Inside the closed gearbox that turns a toy robot's head, one part has to hold the motor and the steel pins of five gears. Positions are in mm rearward and sideways from the neck axis, heights from this part's middle plane. The gears turn at (0, 0), (7.68, −7.16), (11.62, 0.93), (17.99, 7.29) and (23.77, 0.40); their lowest faces lie at 1.1, 1.1, 3.9, 6.7 and 9.5, and their bores suit 2 mm pins. The motor stands at (32.76, −0.07), shaft up, its front face at 6.4; its can is 20.1 mm across and 15.1 mm over the flats, with a 6.1 mm bearing boss. A lid above, from −14.3 to 46 rearward, and a tub below, from −20.7 to 46, both 31.8 mm wide, clamp the part at heights of ±0.8, with 2.2 mm screws at (−10.5, ±12.1) and (42.2, ±12.1). Two ribs in the tub, 0.1 mm under the motor's rear, keep it from dropping. When a child forces the head, the first two pins take about 35 N sideways. 60,000 a year.

Gear centres matter most, so one ABS moulding carries every pin and the motor. It is a web of 66.7 × 31.8 × 1.6 mm, clamped between lid and tub, with 2.4 mm holes for the screws.

The motor slides from below into a cup with 1 mm walls, whose flats stop it from turning. The fifth gear's axis lies over the can, so its pin sits in a boss on the cup's roof.

Each pin is pressed into a 1.98 mm hole in a 4 mm boss that ends 0.2 mm under its gear. The web alone would hold the first two pins over only 1.7 mm against 35 N. Their seats go on below the web to a depth of 2.6 mm, in closed bosses, so each is held over 3.5 mm. The third seat is closed below as well. The mould parts under the web, and its core forms the cup.

The model, in CadQuery:

```python
"""Neck frame."""

import math
import cadquery as cq

PITCH = 8
PLAY = 0.1  # clearance, as round the motor's can; also taken off each side of the 32 mm width
ROOF = 1.1
DRAFT = 0.6
MODULE = 0.5
PINION_TEETH = 10
WHEEL_TEETH = 26
OUTPUT_TEETH = 32
WHEEL_W = 2.5
PINION_W = 3.7
FIRST_LAYER = 4.8  # underside of the wheel next to the output
GEAR_STEP = 2.8  # from one layer of wheels to the next
GEAR_PIN_SEAT = 1.98
GEAR_BOSS_D = 4
GEAR_FLOAT = 0.2
OUTPUT_Z = 1.1  # gearbox heights count from the middle of the motor frame
MOTOR_D = 20.1
MOTOR_FLATS = 15.1
MOTOR_BOSS = (6.1, 1.6)
MOTOR_SHAFT = (2, 9)
FRAME_T = 1.6
CRADLE = 1  # wall round a motor's can
SCREW_CLEAR = 2.4
NECK_HEADINGS = (-43, 64, 45, -50, -3)
NECK_ENDS = (-20.7, -14.3, 19, 46)  # front of tub, front of lid, step of the tub, rear
NECK_SCREWS = [(along, way * 12.1) for along in (-10.5, 42.2) for way in (1, -1)]
NECK_PIN_FLOOR = -2.6  # the two pins of the last mesh are seated so deep


def span(studs):
    return studs * PITCH - 2 * PLAY


def disc(diameter, at, z=0):
    return cq.Workplane("XY", origin=(*at, z)).circle(diameter / 2)


def can(more, at, z=0):
    """Section of the motor's can, its flats toward +y and -y."""
    radius, flat = MOTOR_D / 2 + more, MOTOR_FLATS / 2 + more
    corner = math.sqrt(radius**2 - flat**2)
    return (
        cq.Workplane("XY", origin=(*at, z))
        .moveTo(corner, -flat)
        .threePointArc((radius, 0), (corner, flat))
        .lineTo(-corner, flat)
        .threePointArc((-radius, 0), (-corner, -flat))
        .close()
    )


def train(headings):
    """The axes of a gear train, from the output to the motor."""
    axes = [(0, 0)]
    for k, heading in enumerate(headings):
        distance = MODULE * (PINION_TEETH + (WHEEL_TEETH if k else OUTPUT_TEETH)) / 2
        x, y = axes[-1]
        angle = math.radians(heading)
        axes.append((x + distance * math.cos(angle), y + distance * math.sin(angle)))
    return axes


def layer(k):
    """Height of the underside of the k-th wheel, counted from the output."""
    return FIRST_LAYER + (k - 1) * GEAR_STEP if k else OUTPUT_Z


*gears, motor = train(NECK_HEADINGS)
face = layer(len(gears) - 1) + WHEEL_W - MOTOR_SHAFT[1] - 0.3

# lower ends of the pin seats, from the output to the motor
floors = (NECK_PIN_FLOOR, NECK_PIN_FLOOR, -FRAME_T / 2, 2, face + CRADLE - PLAY)

# web, with the cup for the can and a boss for each gear
piece = (
    cq.Workplane("XY")
    .box(NECK_ENDS[-1] - NECK_ENDS[0], span(4), FRAME_T)
    .translate(((NECK_ENDS[0] + NECK_ENDS[-1]) / 2, 0, 0))
    .union(can(PLAY + CRADLE, motor).extrude(face + FRAME_T - GEAR_FLOAT, taper=DRAFT))
    .union(disc(GEAR_BOSS_D, gears[0]).extrude(OUTPUT_Z - GEAR_FLOAT))
)
for k, axis in enumerate(gears[1:], 1):
    height = layer(k) - PINION_W - GEAR_FLOAT
    piece = piece.union(disc(GEAR_BOSS_D, axis).extrude(height, taper=DRAFT))

# the seats of the first three pins are closed behind the web
for axis, floor in zip(gears[:3], floors):
    piece = piece.union(disc(GEAR_BOSS_D, axis).extrude(floor - ROOF, taper=DRAFT))

# room for the motor
piece = piece.cut(
    can(PLAY, motor, -FRAME_T / 2).extrude(face + FRAME_T / 2, taper=DRAFT)
).cut(disc(MOTOR_BOSS[0] + PLAY, motor).extrude(face + FRAME_T))

# pin seats, drafted at their deep ends
for k, (axis, floor) in enumerate(zip(gears, floors)):
    land = max(floor, -FRAME_T / 2 - ROOF)
    piece = piece.cut(disc(GEAR_PIN_SEAT, axis, land).extrude(layer(k) - land))
    if floor < land:
        piece = piece.cut(
            disc(GEAR_PIN_SEAT, axis, land).extrude(floor - land, taper=DRAFT)
        )

screws = (
    cq.Workplane("XY")
    .pushPoints(NECK_SCREWS)
    .circle(SCREW_CLEAR / 2)
    .extrude(FRAME_T, both=True)
)

result = piece.cut(screws)
```
